A welding robot's base motor stands upright in a round housing that is open at the top. This part closes it against dust and falling spatter.

- Seat: a flat ring, 136 mm outside, round a 108 mm opening. Nothing inside rises above the seat.
- Fixing points: four M4 threads, 9 mm deep, on a 122 mm circle, at 5°, 95°, 185° and 275°.
- The screws are driven from above and should not stand proud of the part.
- It carries no load beyond handling.
- It must come off for access to the screws beneath.
- 300 are needed a year.

The cap only has to cover a 108 mm opening and come off with four screws, so a thin shell is enough. It is investment-cast in aluminium A356 with a 2.5 mm wall, painted black, and weighs about 140 g. A moulding in ABS would be lighter, but would not keep out spatter: ABS softens at about 100 °C and burns, and spatter leaves the arc as molten steel at over 1400 °C, so a hot drop could melt through the cap or set it alight. Aluminium does not burn, and its wall spreads the heat of a drop before a hole can melt. The foot is faced flat after casting, so that it closes on the seat all round. The skirt is 138 mm across at the foot, 1 mm beyond the seat all round, and narrows by 1 mm in radius over its 14 mm height, which lets the wax pattern leave its die.

The M4 screws sit in 9 mm wide pockets that open outward, so their heads are below the top and easy to reach. Each pocket has a 2.5 mm floor on the seat, and an M4×10 screw then enters the thread by 7.5 mm. The shell follows the pockets inside at the same wall, with 1.25 mm blends where their walls meet the roof and skirt, to avoid thick spots and sharp notches. Outside, the corner between each pocket's wall and its floor has a 0.5 mm radius: a sharp one would be a notch where the casting can crack, and this one stays clear of the 7 mm screw head. A hollow round boss, 40 mm across and 10 mm high, stands 28 mm off centre.

The model, in FreeCAD:

```python
"""Motor cap, investment-cast in aluminium: weld spatter could melt through a plastic one or set it alight."""

import math
import FreeCAD as App
import Part
from FreeCAD import Vector

Z = Vector(0, 0, 1)


def polar(radius, angle):
    return radius * math.cos(math.radians(angle)), radius * math.sin(math.radians(angle))


DRAFT = 2
CLEAR = {3: 3.4, 4: 4.5, 5: 5.5, 6: 6.6, 8: 9, 10: 11, 12: 13.5, 24: 26}
CAP_PCD = 122
CAP_D, CAP_H, CAP_KNOB = 138, 14, (40, 10, 28)  # knob: diameter, height, off centre
CAP_SPOTS = [(*polar(CAP_PCD / 2, a), a) for a in (5, 95, 185, 275)]
COVER_WALL, NOTCH_D = 2.5, 9
COVER_BLEND = COVER_WALL / 2  # in the corners where two walls meet
FLOOR_BLEND = 0.5  # outside, where a screw pocket's wall meets its floor; stays clear of the screw's head


def turned(radius, start, end, blend, y=0):
    """A round body, 1 mm narrower in radius at its top, with a rounded top edge."""
    body = Part.makeCone(radius, radius - 1, end - start, Vector(0, y, start))
    rim = [e for e in body.Edges if abs(e.CenterOfMass.z - end) < 0.01]
    return body.makeFillet(blend, rim)


def notches(spots, d, floor, height):
    """Drafted screw pockets that open outward."""
    low = d / 2
    high = low + height * math.tan(math.radians(DRAFT))
    inner_end = Part.makeCone(low, high, height, Vector(0, 0, 0), Z, 180).rotated(Vector(0, 0, 0), Z, 90)
    section = Part.makePolygon([
        Vector(0, -low, 0),
        Vector(0, low, 0),
        Vector(0, high, height),
        Vector(0, -high, height),
        Vector(0, -low, 0),
    ])
    channel = Part.Face(section).extrude(Vector(30, 0, 0))
    notch = inner_end.fuse(channel).removeSplitter()
    return [notch.rotated(Vector(0, 0, 0), Z, angle).translated(Vector(x, y, floor)) for x, y, angle in spots]


def blend_notches(part):
    """Rounds the seams of the screw pockets in a cover's room."""
    seams = []
    for edge in part.Edges:
        c = edge.CenterOfMass
        near = any(math.hypot(c.x - x, c.y - y) < 10 for x, y, _ in CAP_SPOTS)
        # the upright lines where a pocket's flat walls run into its round end are smooth
        upright = isinstance(edge.Curve, Part.Line) and edge.BoundBox.ZLength > 1
        if near and c.z > COVER_BLEND and not upright:
            seams.append(edge)
    return part.makeFillet(COVER_BLEND, seams)


def blend_floors(part):
    """Rounds the corners between the screw pockets' walls and floors, but not the floors' outer edges on the skirt."""
    floors = [e for e in part.Edges if abs(e.CenterOfMass.z - COVER_WALL) < 0.01 and e.BoundBox.ZLength < 0.01]
    return part.makeFillet(
        FLOOR_BLEND,
        [e for e in floors if math.hypot(e.CenterOfMass.x, e.CenterOfMass.y) < CAP_D / 2 - 1],
    )


def motor_cap_form(wall=0):
    d, h, off = CAP_KNOB
    part = turned(CAP_D / 2 - wall, 0, CAP_H - wall, 5 - wall)
    knob = turned(d / 2 - wall, 1, CAP_H + h - wall, 4 - wall, y=-off)
    part = part.fuse(knob).removeSplitter()
    # the circle where the knob rises from the top
    foot = [
        e for e in part.Edges
        if abs(e.CenterOfMass.z - (CAP_H - wall)) < 0.01 and e.CenterOfMass.y < -off / 2
    ]
    part = part.makeFillet(COVER_BLEND + wall, foot)
    pockets = notches(CAP_SPOTS, NOTCH_D + 2 * wall, -1 if wall else COVER_WALL, CAP_H + 1)
    part = part.cut(pockets).removeSplitter()
    if wall:
        return blend_notches(part)
    return blend_floors(part)


part = motor_cap_form().cut(motor_cap_form(COVER_WALL))
holes = [Part.makeCylinder(CLEAR[4] / 2, COVER_WALL + 2, Vector(x, y, -1)) for x, y, _ in CAP_SPOTS]

result = part.cut(holes).removeSplitter()
Part.show(result)
```
